Under the housing of a drill-grinding head hangs the hinge for a tilting cam. Your part is the bracket that holds this hinge. Dimensions are from the housing's flat underside and its front face.

The hinge axis lies 7.5 mm below and 4 mm ahead, square to the spindle. Its pin is a hardened dowel, 3 × 32 mm, which must not turn in the bracket. On it swings the cam's lug: 22 mm wide, 6 mm thick with the pin at mid-thickness, and reaching 5.5 mm below the pin. Fillets of 3.2 mm join the lug to the cam's 70 mm disc just above. The bracket must stop the cam when its top has tilted 5° forward.

In the underside are two M5 threads, 8.3 mm deep, on the centreline 8.5 and 21.5 mm behind the front face. Two dowel holes, 3.03 mm and 5.5 mm deep, lie 15 mm behind it, 11 mm to either side.

The cam pushes the hinge rearward with up to 140 N. Dust and grease; 500 a year.

The hinge sits ahead of the housing and its screws behind, so the bracket is a block with a fork at its front end. It is milled from C45 and blackened.

The fork is 22.2 mm wide, 0.2 more than the lug. The block is 32 mm wide to suit the pin, which leaves two ears of 4.9 mm. The pin is pressed into 2.98 mm holes. At 140 N it bears with 140 / (2 × 4.9 × 3) = 4.8 MPa. The load pushes it rearward into the solid, so 1.5 mm of steel in front of the hole is enough.

The fork's floor is the tilt stop. At 5° the lug's heel moves back 5.5 × sin 5° = 0.48 mm, so the fork is 6.48 mm deep for a 6 mm lug. The ears start 3 mm below the housing, which keeps them well clear of the lug's fillets.

Two M5 × 20 screws pass through the 13 mm height and take 7 mm of thread. Two dowels, pressed into the top, keep the hinge square to the spindle; screws in 5.5 mm holes would not.

The model, in CadQuery:

```python
"""Cam bracket. Its origin is the middle of the block's top front edge, before the fork is cut:
on the housing's underside, 7 mm ahead of the housing's front face. x runs rearward, z up.

BOTTOM, LUG_END and HINGE_Z count from the spindle's axis, 35 mm above the underside;
CAM_X and the x of the screws and dowels count from 34.5 mm behind the front face.
"""

from math import radians, sin
import cadquery as cq

BOTTOM = -35
CAM_X = -35.5
CAM_T = 6
LUG_W = 22
LUG_END = 48
HINGE_Z = -42.5
DOWEL_D = 3
CAM_TILT = 5
DOWEL_HOLE = DOWEL_D - 0.02  # reamed for a press fit
BRACKET_L, BRACKET_W, BRACKET_H, BRACKET_STEP, BRACKET_SCREWS = 44.5, 32, 13, 3, (-26, -13)
BRACKET_DOWELS, DOWEL_L = [(sum(BRACKET_SCREWS) / 2, y) for y in (-11, 11)], 10  # they square the hinge to the spindle
FORK_W = LUG_W + 0.2
FORK_DEPTH = CAM_T + (LUG_END + HINGE_Z) * sin(radians(CAM_TILT))  # the lug's heel stops here


def reamed(body, places, d, depth):
    """A blind reamed hole under each place, drilled a little deeper."""
    return body.pushPoints(places).hole(d, depth).pushPoints(places).hole(d - 0.2, depth + 1)


front = CAM_X - CAM_T
hinge_hole = (
    cq.Workplane("XZ", origin=(CAM_T / 2, 0, HINGE_Z - BOTTOM))
    .circle(DOWEL_HOLE / 2)
    .extrude(BRACKET_W, both=True)
)
bracket = (
    cq.Workplane("XY")
    .moveTo(BRACKET_L / 2, 0)
    .rect(BRACKET_L, BRACKET_W)
    .extrude(-BRACKET_H)
    .moveTo(0, 0)
    .rect(2 * FORK_DEPTH, FORK_W)
    .cutThruAll()
    .moveTo(0, 0)
    .rect(2 * FORK_DEPTH, BRACKET_W)
    .cutBlind(-BRACKET_STEP)
    .cut(hinge_hole)
    .pushPoints([(x - front, 0) for x in BRACKET_SCREWS])
    .hole(5.5)
)
bracket = reamed(bracket, [(x - front, y) for x, y in BRACKET_DOWELS], DOWEL_HOLE, DOWEL_L / 2 + 0.5)

result = bracket
```
